Behind the upper front window of a robot's drum sits a depth camera. This piece carries it on the inside of the shell.

- Shell: ABS, 3 mm thick, outside radius 230 mm about the drum's axis from the window's middle upward. Below, it draws in along an S-curve: 12 mm under the middle its front stands 224 mm from the axis and leans 38 degrees. At the window's middle its outward normal dips 7.4 degrees.
- Window: 68 × 14 mm.
- Camera: flange 94 × 20 × 3 mm, whose front face belongs 18 mm behind the shell's outer face, square to that normal. In front of it the body measures 72 × 16 × 10 mm.
- Flange holes: 3.4 mm, 42 mm either side of the middle, for 2.9 mm tapping screws from behind.
- No fixing may show outside.
- The camera weighs 40 g; the robot rolls over door sills.
- 200 a year, and no tool for so small a part.

One face must follow a shell that curves both ways, and the other must be flat and tilted. Sintered PA12 gives both in one piece without a tool, which suits 200 a year.

The holder is a frame of 96 × 24 mm. Its front is cut to the shell's inner face with 0.1 mm left for glue, so nothing shows outside. Its back lies 18 mm behind the skin, square to the window, so the camera is aimed as soon as it is screwed on. Because the shell curves away, the frame is 11 to 14 mm deep above and below the middle of the opening, and about 10 mm halfway up its ends.

The 73 × 17 mm opening lets the camera's body through with 0.5 mm all round. Above and below it stand walls of 3.5 mm, and the ends are 11.5 mm wide to take the screws. Their 2.3 mm holes are 8 mm deep and end about 3 mm short of the shell.

CAD program (build123d, mm):

```python
"""Top camera holder, where it sits in the robot: z runs up the drum's axis from the floor, the front is -y, and the window's middle is at z = 880."""

import functools
import math
from build123d import *

RIM_R = 230  # the drum's largest radius
WALL = 3
BOND = 0.1  # glue line
WAIST_R, FRONT_Y = 221, 155
FRONT_ANGLES = (7, 59)  # where the flat front and the corner end, as angles of the normal
SILL_FRONT, SILL_SIDE = (322, 390), (340, 390)
BROW_FRONT, BROW_SIDE = (800, 882), (834, 882)
SHOULDER_Z = 895
SHOULDER_R = 25
TOP_SLOPE = 6
BAND_Z = (395, 592)  # seams round the drum; this shell begins at the upper one
WINDOW_Z = (350, 832, 880)
CAMERA_DEPTH, CAMERA_EAR_X = 18, 42


def polar(r, azimuth):
    return (r * math.cos(math.radians(azimuth)), r * math.sin(math.radians(azimuth)))


def both(*points):
    """Each point on the left, then on the right."""
    return [(s * x, y) for x, y in points for s in (1, -1)]


def ease(z, span):
    t = min(max((z - span[0]) / (span[1] - span[0]), 0), 1)
    return t * t * (3 - 2 * t)


def side_r(z):
    return RIM_R - (RIM_R - WAIST_R) * (ease(z, SILL_SIDE) - ease(z, BROW_SIDE))


def front_r(z):
    return RIM_R - (RIM_R - FRONT_Y) * (ease(z, SILL_FRONT) - ease(z, BROW_FRONT))


def lean(curve, z):
    return math.atan((curve(z + 0.01) - curve(z - 0.01)) / 0.02)


def under(curve, z, depth):
    """The radius at height z of a face that lies depth under the skin."""
    foot = z
    for _ in range(30):
        foot = z - depth * math.sin(lean(curve, foot))
    return curve(foot) - depth * math.cos(lean(curve, foot))


def front_arcs(side, front):
    """Centre, radius and azimuths of the five arcs of the drum's front half, from right to left."""
    flat, corner = (math.radians(a) for a in FRONT_ANGLES)
    reach = (side - front) / (1 - math.sin(corner) * math.tan(flat / 2) - math.cos(corner))
    corner_r, x, y = side - reach, reach * math.sin(corner), -reach * math.cos(corner)
    flat_r = corner_r + x / math.sin(flat)
    a, b = FRONT_ANGLES
    return [((0, 0), side, 180, 270 - b), ((-x, y), corner_r, 270 - b, 270 - a), ((0, flat_r - front), flat_r, 270 - a, 270 + a),
            ((x, y), corner_r, 270 + a, 270 + b), ((0, 0), side, 270 + b, 360)]


def front_section(z, depth=0):
    side = under(side_r, z, depth)
    with BuildSketch(Plane.XY.offset(z)) as sketch:
        with BuildLine():
            for centre, r, az0, az1 in front_arcs(side, under(front_r, z, depth)):
                CenterArc(centre, r, az0, az1 - az0)
            Line((side, 0), (-side, 0))
        make_face()
    return sketch.sketch


def steps(span, count=14):
    return [span[0] + (span[1] - span[0]) * k / count for k in range(count + 1)]


def shoulder(depth):
    """Start, middle and end of the shoulder's round, and the point where the top meets the axis."""
    x, r = RIM_R - SHOULDER_R, SHOULDER_R - depth
    arc = [(x + u, SHOULDER_Z + v) for u, v in (polar(r, a) for a in (0, 45, 90 - TOP_SLOPE))]
    return [*arc, (0, arc[2][1] + arc[2][0] * math.tan(math.radians(TOP_SLOPE)))]


def round_profile(z0, depth):
    """The drum's side, from z0 to its top."""
    with BuildSketch(Plane.XZ) as sketch:
        with BuildLine():
            last = (under(side_r, z0, depth), z0)
            Line((0, z0), last)
            for span in (SILL_SIDE, BROW_SIDE):
                if span[0] > z0:
                    points = [(under(side_r, z, depth), z) for z in steps(span, 6)]
                    Line(last, points[0])
                    Spline(*points, tangents=((0, 1), (0, 1)))
                    last = points[-1]
            *arc, top = shoulder(depth)
            Line(last, arc[0])
            ThreePointArc(*arc)
            Polyline(arc[2], top, (0, z0))
        make_face()
    return sketch.sketch


@functools.cache
def brow_body(depth):
    with BuildPart() as part:
        loft([front_section(z, depth) for z in steps(BROW_FRONT)])
        extrude(front_section(BROW_FRONT[0], depth), BROW_FRONT[0] - BAND_Z[1] + 10, dir=(0, 0, -1))
        revolve(round_profile(BROW_FRONT[1], depth), -Axis.Z, 180)
    return part.part


def window_plane(z):
    """On the skin at a camera window, with its z outward."""
    a = lean(front_r, z)
    return Plane((0, -front_r(z), z), x_dir=(1, 0, 0), z_dir=(0, -math.cos(a), -math.sin(a)))


z = WINDOW_Z[2]
body = brow_body

back = window_plane(z).offset(-CAMERA_DEPTH)
with BuildPart() as part:
    with BuildSketch(back):
        RectangleRounded(96, 24, 4)
        Rectangle(73, 17, mode=Mode.SUBTRACT)
    extrude(amount=CAMERA_DEPTH + 4)
    add(body(WALL + BOND), mode=Mode.INTERSECT)
    with BuildSketch(back), Locations(*both((CAMERA_EAR_X, 0))):
        Circle(2.3 / 2)
    extrude(amount=8, mode=Mode.SUBTRACT)

result = part.part
```
